The outlet of a honey drum is closed by a flap that swings across its face. Please design the flap. Measure from the bore's axis, with the face upright.

The bore is 39 mm wide at the face. Round it lies an O-ring in a groove of 48.6 mm outside diameter, standing 0.6 mm proud. An M5 pivot screw sits 34 mm to the left. An M5 clamp screw with a wing nut stands 34 mm to the right; it stays in place when the flap opens, and closing must stop against it. The user slackens the wing nut, then lifts the flap with a finger and holds any opening up to fully clear.

Pressed down only at these two screws, the flap has to squeeze the ring between them. It must not cut or roll the ring as it closes. Contact with honey, hot washing, 3,000 a year.

Held at two points 68 mm apart, the flap has to be stiff in the middle, where the ring pushes back. I mould it 5 mm thick in nylon with 30% glass fibre; thicker would risk voids.

A disc of 53 mm covers the ring's groove, and two ears of 9 mm radius reach the screws. On the right a 12 mm wide tail runs on to 72 mm, which gives the finger a lever of 106 mm from the pivot. Swung up by 100°, the disc's centre moves 52 mm, and 46 mm is enough to clear the bore.

The clamp screw enters through a curved notch, 5.3 mm wide and open at the bottom. Its closed end stops the flap.

The underside's edge is bevelled over 0.9 mm of height. That is more than the ring's 0.6 mm, so the closing flap rides over the ring.

CAD program (FreeCAD, mm):

```python
"""Gate flap."""

from math import cos, radians, sin, sqrt, tan

import FreeCAD as App
import Part
from FreeCAD import Vector

MOUTH_D = 53
EAR_AT = 34
EAR_R = 9
EAR_BLEND = 7
SCREW_D = 5
SCREW_HOLE = 5.3
FLAP_T, FLAP_ROUND, TAIL_L, TAIL_W, TAIL_UP = 5, 1.5, 72, 12, 3  # flap and ears are kept thin enough to mould without voids
FLAP_LEAD = 0.9  # the bevel on which the closing flap rides over the ring


def arc_about(centre, start, end):
    """The shorter arc from start to end about a centre."""
    middle = (start + end) * 0.5 - centre
    middle.normalize()
    middle = centre + middle * start.distanceToPoint(centre)
    return Part.Arc(start, middle, end).toShape()


def flap_outline(inset, z):
    """Outline of the flap at height z, drawn in by inset all round."""

    def at(x, y):
        return Vector(x, y, z)

    # where the ear blends meet the straight ear sides and the round mouth
    mouth_r = MOUTH_D / 2 - inset
    ear_r = EAR_R - inset
    ear_blend = EAR_BLEND + inset
    blend_at = ear_r + ear_blend
    side_x = sqrt((mouth_r + ear_blend) ** 2 - blend_at**2)
    ring_x = side_x * mouth_r / (mouth_r + ear_blend)
    ring_y = blend_at * mouth_r / (mouth_r + ear_blend)

    # the smaller blend between the ear and the underside of the tail
    tail_blend = EAR_BLEND / 2 + inset
    tail_r = TAIL_W / 2 - inset
    tail_top, tail_bottom = TAIL_UP + tail_r, TAIL_UP - tail_r
    tail_end = TAIL_L - TAIL_W / 2
    blend_y = tail_bottom - tail_blend
    blend_dx = sqrt((ear_r + tail_blend) ** 2 - blend_y**2)
    ear_share = ear_r / (ear_r + tail_blend)
    ear_end = at(EAR_AT + blend_dx * ear_share, blend_y * ear_share)
    tail_start = at(EAR_AT + blend_dx, tail_bottom)

    return Part.Wire([
        Part.makeLine(at(tail_end, tail_top), at(side_x, ear_r)),
        arc_about(at(side_x, blend_at), at(side_x, ear_r), at(ring_x, ring_y)),
        Part.Arc(at(ring_x, ring_y), at(0, mouth_r), at(-ring_x, ring_y)).toShape(),
        arc_about(at(-side_x, blend_at), at(-ring_x, ring_y), at(-side_x, ear_r)),
        Part.makeLine(at(-side_x, ear_r), at(-EAR_AT, ear_r)),
        Part.Arc(at(-EAR_AT, ear_r), at(-EAR_AT - ear_r, 0), at(-EAR_AT, -ear_r)).toShape(),
        Part.makeLine(at(-EAR_AT, -ear_r), at(-side_x, -ear_r)),
        arc_about(at(-side_x, -blend_at), at(-side_x, -ear_r), at(-ring_x, -ring_y)),
        Part.Arc(at(-ring_x, -ring_y), at(0, -mouth_r), at(ring_x, -ring_y)).toShape(),
        arc_about(at(side_x, -blend_at), at(ring_x, -ring_y), at(side_x, -ear_r)),
        Part.makeLine(at(side_x, -ear_r), at(EAR_AT, -ear_r)),
        arc_about(at(EAR_AT, 0), at(EAR_AT, -ear_r), ear_end),
        arc_about(at(EAR_AT + blend_dx, blend_y), ear_end, tail_start),
        Part.makeLine(tail_start, at(tail_end, tail_bottom)),
        Part.Arc(at(tail_end, tail_bottom), at(tail_end + tail_r, TAIL_UP), at(tail_end, tail_top)).toShape(),
    ])


def swing(radius, angle, z):
    """Point on a circle about the hinge screw."""
    return Vector(-EAR_AT + radius * cos(angle), radius * sin(angle), z)


flap = Part.makeLoft(
    [
        flap_outline(FLAP_LEAD * tan(radians(55)), 0),
        flap_outline(0, FLAP_LEAD),
        flap_outline((FLAP_T - FLAP_LEAD) * tan(radians(1)), FLAP_T),
    ],
    True,
    True,
)
top_edges = [e for e in flap.Edges if e.BoundBox.ZMin > FLAP_T - 0.01]
flap = flap.makeFillet(FLAP_ROUND, top_edges)

# the notch that closes onto the clamp screw
start = -(SCREW_HOLE - SCREW_D) / 4 / EAR_AT
end = start - radians(15)
middle = (start + end) / 2


def notch_outline(radius, z):
    """Curved slot about the hinge screw at height z, with ends of the given radius."""
    inner, outer = 2 * EAR_AT - radius, 2 * EAR_AT + radius
    start_tip = swing(2 * EAR_AT, start, z) + Vector(-sin(start), cos(start), 0) * radius
    end_tip = swing(2 * EAR_AT, end, z) + Vector(sin(end), -cos(end), 0) * radius
    return Part.Wire([
        Part.Arc(swing(outer, end, z), swing(outer, middle, z), swing(outer, start, z)).toShape(),
        Part.Arc(swing(outer, start, z), start_tip, swing(inner, start, z)).toShape(),
        Part.Arc(swing(inner, start, z), swing(inner, middle, z), swing(inner, end, z)).toShape(),
        Part.Arc(swing(inner, end, z), end_tip, swing(outer, end, z)).toShape(),
    ])


notch = Part.makeLoft(
    [
        notch_outline(SCREW_HOLE / 2, 0),
        notch_outline(SCREW_HOLE / 2 + FLAP_T * tan(radians(1)), FLAP_T),
    ],
    True,
    True,
)
hinge_hole = Part.makeCylinder(SCREW_HOLE / 2, FLAP_T, Vector(-EAR_AT, 0, 0))

result = flap.cut(notch).cut(hinge_hole)
Part.show(result)
```
